Each pad of a printing machine hangs on a short stem, about which it can be turned to line up with the image and then locked. Above, the stem is fixed in an M8 thread that goes through a 17 mm aluminium plate; 26 mm below that plate lies the top of an aluminium shoe with a 12 mm bore, 13.5 deep, and the pad's back slides past directly under the bore. An M6 set screw comes in from the shoe's side, 6 below its top. The stem passes on up to 1,180 N downward, and 800 are needed a year.

Everything here but two spanner flats is round about one axis, so the stem is turned from free-cutting bar at both ends, milled with the flats and nickel-plated.

The shank is 14 thick. A plain 14 mm shoulder would press on the shoe with only a narrow ring round the bore's chamfer, at some 56 MPa. A collar of 18, 3 thick, brings that down to about 10 MPa, which suits aluminium.

Below the collar a spigot of 11.96 turns in the bore. It is 12 long, so it ends 1.5 short of the bore's lower end and stays clear of the pad's back. A groove 10 in diameter and 7 wide takes the set screw's tip. The screw's marks stay below the fitting surface and can't jam it, and a shoe loosened by half a turn of the screw doesn't drop off. A full turn frees it, since the groove is 0.98 deep and the screw backs out by 1, so the shoe must then be held.

The M8 stud ends 14 above the shoulder, inside the 17 mm plate, with a relief at its root so that the shoulder seats fully.

A shank that is round all over has nothing that a spanner can hold, and the stud couldn't be tightened properly. So the shank has two flats, 12 across and 8 high, just above the collar, milled before plating. Collar and plate are 23 apart, which leaves a 12 mm spanner ample room.

The part in CadQuery (millimetres):

```python
"""Holder stem, upright as it hangs. z = 0 lies 31 above the underside of the plate that it is screwed into."""

import cadquery as cq


def turned(profile):
    """A profile of (diameter, height) pairs, revolved about Z."""
    return cq.Workplane("XZ").polyline([(d / 2, z) for d, z in profile]).close().revolve(360, (0, 0), (0, 1))


CROSS_Z = -31
SHOE_Z = (-78, -57)
STEM_D = 14
SPIGOT_D = 12
FLATS, FLATS_HEIGHT = 12, 8  # for the spanner that tightens the stud

foot, spigot = SHOE_Z[1], SPIGOT_D - 0.04
stem = turned([(0, foot - 12), (spigot - 1, foot - 12), (spigot, foot - 11.5), (spigot, foot - 9.5), (SPIGOT_D - 2, foot - 9.5), (SPIGOT_D - 2, foot - 2.5), (spigot, foot - 2.5), (spigot, foot), (STEM_D + 4, foot), (STEM_D + 4, foot + 3), (STEM_D, foot + 3),
               (STEM_D, CROSS_Z), (6.2, CROSS_Z), (6.2, CROSS_Z + 2.5), (8, CROSS_Z + 2.5), (8, CROSS_Z + 13), (6, CROSS_Z + 14), (0, CROSS_Z + 14)])
flats = (
    cq.Workplane("XY", origin=(0, 0, foot + 3))  # the flats stand on the collar
    .pushPoints([(s * (FLATS + STEM_D) / 2, 0) for s in (-1, 1)])
    .rect(STEM_D, STEM_D)
    .extrude(FLATS_HEIGHT)
)

result = stem.cut(flats)
```
